One of two gears that a central pinion drives in the first stage of a robot reducer. Each turns a crank. Heights are from the gear's lower face.

- Pinion: 12 teeth, module 1.5, 20 degrees, shift +0.3, teeth 0.05 mm thin, 36 mm away, heights -0.5 to 7.5. Reduction 3:1.
- Crank: 14 x 12 x 1 spline (JIS D 2001) with twelve teeth; circlips bear at heights 0 and 7.
- Both cranks must stay in phase whichever spline tooth is chosen.
- The cover that carries the cranks lies 1 mm below.
- Play at the teeth: at most 0.12 mm.
- Peak 16 N m; 600 rpm; greased.
- 12,000 a year.

Reduction and centre distance fix 36 teeth: 1.5 x (12 + 36) / 2 = 36 mm. The shift is -0.3, to match the pinion's. Since 36 is a multiple of the spline's twelve teeth, the gear looks the same on any of them and the cranks keep their phase.

Peak tooth force is 16 / 0.027 = 590 N. On 7 mm of face that gives about 160 MPa at the root, modest for case-hardened 16MnCr5. The teeth are thinned by 0.05 mm, so the mesh has 0.1 mm of play.

The blank is turned from bar, the spline broached and the teeth hobbed in line with it: on every gear the middle of a tooth lies over the middle of a spline groove, within 0.02 mm at the pitch circle. Two gears then differ by at most 0.04 mm, which the 0.1 mm of play takes up. Hobbed at random they could differ by half a tooth pitch, 2.4 mm, and the pinion would not mesh with both while the cranks are in phase. After hardening, both faces are ground to the 7 mm between the circlips. The upper face has a ring groove, 1 mm deep, between 22 and 34 mm.

The model, in FreeCAD:

```python
"""Planet gear."""

from math import acos, cos, degrees, pi, radians, sin, tan
import FreeCAD as App
import Part
from FreeCAD import Vector

CHAMFER = 0.5
EDGE_BREAK = 0.3
SPLINE_TEETH = 12
SPLINE_MODULE = 1
SPLINE_SHIFT = 0.8
HUB_MAJOR_D = 14.2
HUB_MINOR_D = 12
CLIP_PLAY = 0.1
MODULE = 1.5
PRESSURE_ANGLE = 20
PLANET_TEETH = 36
PINION_SHIFT = 0.3  # the planets have as much the other way
BACKLASH = 0.05  # off each gear's teeth, 0.3 arc minutes at the output
PLANET_WIDTH = 7
PLANET_RECESS_D = 34  # a ring groove in the upper face
PLANET_BOSS_D = 22
PLANET_RECESS_DEPTH = 1
PLANET_RECESS_RADIUS = 0.5
PLANET_TIP_D = MODULE * (PLANET_TEETH + 2 - 2 * PINION_SHIFT)


def polar(radius, angle):
    return Vector(radius * cos(radians(angle)), radius * sin(radians(angle)), 0)


def tooth_flank(module, teeth, shift, tip_d, thinning, root_d=None):
    """Radius and angle of points up one involute flank of the tooth on +x."""
    pressure = radians(PRESSURE_ANGLE)
    base = module * teeth / 2 * cos(pressure)
    root = root_d / 2 if root_d else module * (teeth / 2 + shift - 1.25)
    half = (pi / 2 + 2 * shift * tan(pressure) - thinning / module) / teeth + tan(pressure) - pressure
    radii = [root + (tip_d / 2 - root) * k / 6 for k in range(7)]
    rolls = [acos(min(base / radius, 1)) for radius in radii]
    return [(radius, degrees(half - tan(roll) + roll)) for radius, roll in zip(radii, rolls)]


def spline(points):
    curve = Part.BSplineCurve()
    curve.interpolate(points)
    return curve.toShape()


def toothed(teeth, flank):
    """The outline of a gear or spline with a tooth on +x."""
    (root, foot), (tip, land) = flank[0], flank[-1]
    pitch = 360 / teeth
    outline = []
    for k in range(teeth):
        middle = k * pitch
        outline += [
            spline([polar(radius, middle - angle) for radius, angle in flank]),
            Part.Arc(polar(tip, middle - land), polar(tip, middle), polar(tip, middle + land)).toShape(),
            spline([polar(radius, middle + angle) for radius, angle in flank]),
            Part.Arc(polar(root, middle + foot), polar(root, middle + pitch / 2), polar(root, middle + pitch - foot)).toShape(),
        ]
    return Part.Face(Part.Wire(outline))


def bored(diameter, bottom, top, lead=CHAMFER):
    """A through hole between two faces, chamfered at both."""
    points = [(0, bottom), (diameter / 2 + lead, bottom), (diameter / 2, bottom + lead), (diameter / 2, top - lead), (diameter / 2 + lead, top), (0, top), (0, bottom)]
    profile = Part.Face(Part.makePolygon([Vector(x, 0, z) for x, z in points]))
    return profile.revolve(Vector(0, 0, 0), Vector(0, 0, 1), 360)


def spline_hole():
    return toothed(SPLINE_TEETH, tooth_flank(SPLINE_MODULE, SPLINE_TEETH, SPLINE_SHIFT, HUB_MAJOR_D, 0, HUB_MINOR_D))


teeth = toothed(PLANET_TEETH, tooth_flank(MODULE, PLANET_TEETH, -PINION_SHIFT, PLANET_TIP_D, BACKLASH))
bore = bored(HUB_MINOR_D - CLIP_PLAY, 0, PLANET_WIDTH)

planet = Part.makeCylinder(PLANET_TIP_D / 2 + EDGE_BREAK, PLANET_WIDTH)
planet = planet.makeChamfer(CHAMFER + EDGE_BREAK, [e for e in planet.Edges if isinstance(e.Curve, Part.Circle)])
planet.rotate(Vector(0, 0, 0), Vector(0, 0, 1), 180 / PLANET_TEETH)  # the seam falls in a tooth gap
planet = planet.common(teeth.extrude(Vector(0, 0, PLANET_WIDTH)))
planet = planet.cut(bore)
planet = planet.cut(spline_hole().extrude(Vector(0, 0, PLANET_WIDTH)))

floor = PLANET_WIDTH - PLANET_RECESS_DEPTH
recess = Part.makeCylinder(PLANET_RECESS_D / 2, 2 * PLANET_RECESS_DEPTH, Vector(0, 0, floor))
recess = recess.cut(Part.makeCylinder(PLANET_BOSS_D / 2, 2 * PLANET_RECESS_DEPTH, Vector(0, 0, floor)))
recess = recess.makeFillet(PLANET_RECESS_RADIUS, [e for e in recess.Edges if abs(e.CenterOfMass.z - floor) < 1e-4])
planet = planet.cut(recess)

result = planet
Part.show(result)
```
